We need the driven gear for the tilt of a robot's camera head, at 50:1. Positions run along its shaft, from the worm's axis.

- The worm is steel, single-start and right-handed, module 1, pitch diameter 14 mm, lead angle 4.1 degrees. Its axis passes 32.1 mm from the shaft's.
- The gear is carried by a tolerance ring that needs a 38 mm bore from −7 to 5 mm, and slips at 8 Nm. From −13 to −7 mm a pilot of 37.96 mm centres it.
- A collar 42 mm across stops it at −13 mm, and a ring 44 mm across at 5.1 mm.
- The gear goes in sideways through a hatch opposite the worm, and cannot be adjusted along the shaft afterwards.
- Duty: short moves at up to 40 deg/s, greased, for years without attention.
- 120 a year.

Sliding under a steel worm asks for bronze, so the blank is turned from hard-drawn phosphor bronze and hobbed: module 1, 50 teeth, 52.1 mm over the tips.

The teeth run straight across at 4.1 degrees and are not throated. A throated wheel must be centred on the worm, and here nobody can adjust it. Either kind would go in sideways, as it moves straight at the worm. The price of straight teeth is that they touch the worm at a point in mid-face, not along a line, and so wear faster; whether they last for years is still to be tested.

The clutch limits the tooth load to 8 / 0.025 = 320 N. From mid-face it spreads to about 4.5 mm at the root, twice the tooth's height of 2.25 mm. With a form factor of about 0.4, one tooth sees 320 / (4.5 × 1 × 0.4) = 178 MPa. Hard-drawn bar yields at about 250 MPa and holds; cast or annealed bronze can yield at 150 MPa, and won't do.

The 38 mm bore runs the full 18 mm, from −13 to 5, so one cut serves both ring and pilot. Beside the teeth a 44 mm neck reaches over the pilot. Under the tooth roots 4.8 mm of wall remain.

The part in FreeCAD (millimetres):

```python
"""Worm wheel."""

import math
import FreeCAD as App
import Part
from FreeCAD import Vector

SIDES = (1, -1)


def sin(degrees):
    return math.sin(math.radians(degrees))


def cos(degrees):
    return math.cos(math.radians(degrees))


WORM_MODULE = 1
WHEEL_TEETH = 50
WHEEL_W = 10
WORM_ANGLE = 4.1
WHEEL_BORE = 38
WHEEL_BACK = -13


def turned(profile):
    """Revolves (radius, height) points about the z axis."""
    points = [Vector(r, 0, z) for r, z in profile]
    face = Part.Face(Part.makePolygon(points + points[:1]))
    return face.revolve(Vector(0, 0, 0), Vector(0, 0, 1), 360)


def eased(profile, size=0.5):
    """The profile with a lead-in chamfer on every square outside corner."""
    points = [Vector(x, y, 0) for x, y in profile]
    sense = sum(a.cross(b).z for a, b in zip(points, points[1:] + points[:1]))
    result = []
    for a, b, c in zip(points[-1:] + points, points, points[1:] + points[:1]):
        u, v = b - a, c - b
        square = b.x > 0 and abs(u.dot(v)) < 1e-6 and u.cross(v).z * sense > 0 and min(u.Length, v.Length) > 2.1 * size
        result += [b - u.normalize() * size, b + v.normalize() * size] if square else [b]
    return [(round(p.x, 3), round(p.y, 3)) for p in result]


WHEEL_R = WORM_MODULE * WHEEL_TEETH / 2 / cos(WORM_ANGLE)
WHEEL_TIP = round(WHEEL_R + WORM_MODULE, 2)
WHEEL_PROFILE = eased([(WHEEL_BORE / 2, WHEEL_BACK), (22, WHEEL_BACK), (22, -WHEEL_W / 2), (WHEEL_TIP, -WHEEL_W / 2), (WHEEL_TIP, WHEEL_W / 2), (WHEEL_BORE / 2, WHEEL_W / 2)], 0.3)


def make_worm_wheel():
    """Involute teeth at the worm's lead angle. It sits on a tolerance ring that slips at 8 Nm, so a tooth never bears more than 320 N"""
    base = WHEEL_R * cos(20)

    def half_tooth(r):
        roll = math.acos(min(base / r, 1))
        return 90 / WHEEL_TEETH + math.degrees(math.tan(math.radians(20)) - math.radians(20) - math.tan(roll) + roll)

    radii = [WHEEL_R + WORM_MODULE * f for f in (-1.25, -0.5, 0.3, 1.2)]
    twist = math.degrees(WHEEL_W * math.tan(math.radians(WORM_ANGLE)) / WHEEL_R)
    flank = [(r, 180 / WHEEL_TEETH - half_tooth(r)) for r in radii]
    outline = flank + [(r, -a) for r, a in reversed(flank)]
    ends = [Part.makePolygon([Vector(r * cos(a + k * twist * 0.6), r * sin(a + k * twist * 0.6), k * WHEEL_W * 0.6) for r, a in outline + outline[:1]]) for k in SIDES]
    gap = Part.makeLoft(ends, True, True)
    axis = Vector(0, 0, 1)
    # the seam of the turned blank lies in a gap, so every tooth tip is one face
    blank = turned(WHEEL_PROFILE).rotated(Vector(0, 0, 0), axis, 180 / WHEEL_TEETH)
    return blank.cut([gap.rotated(Vector(0, 0, 0), axis, 360 * (k + 0.5) / WHEEL_TEETH) for k in range(WHEEL_TEETH)])


result = make_worm_wheel()
Part.show(result)
```
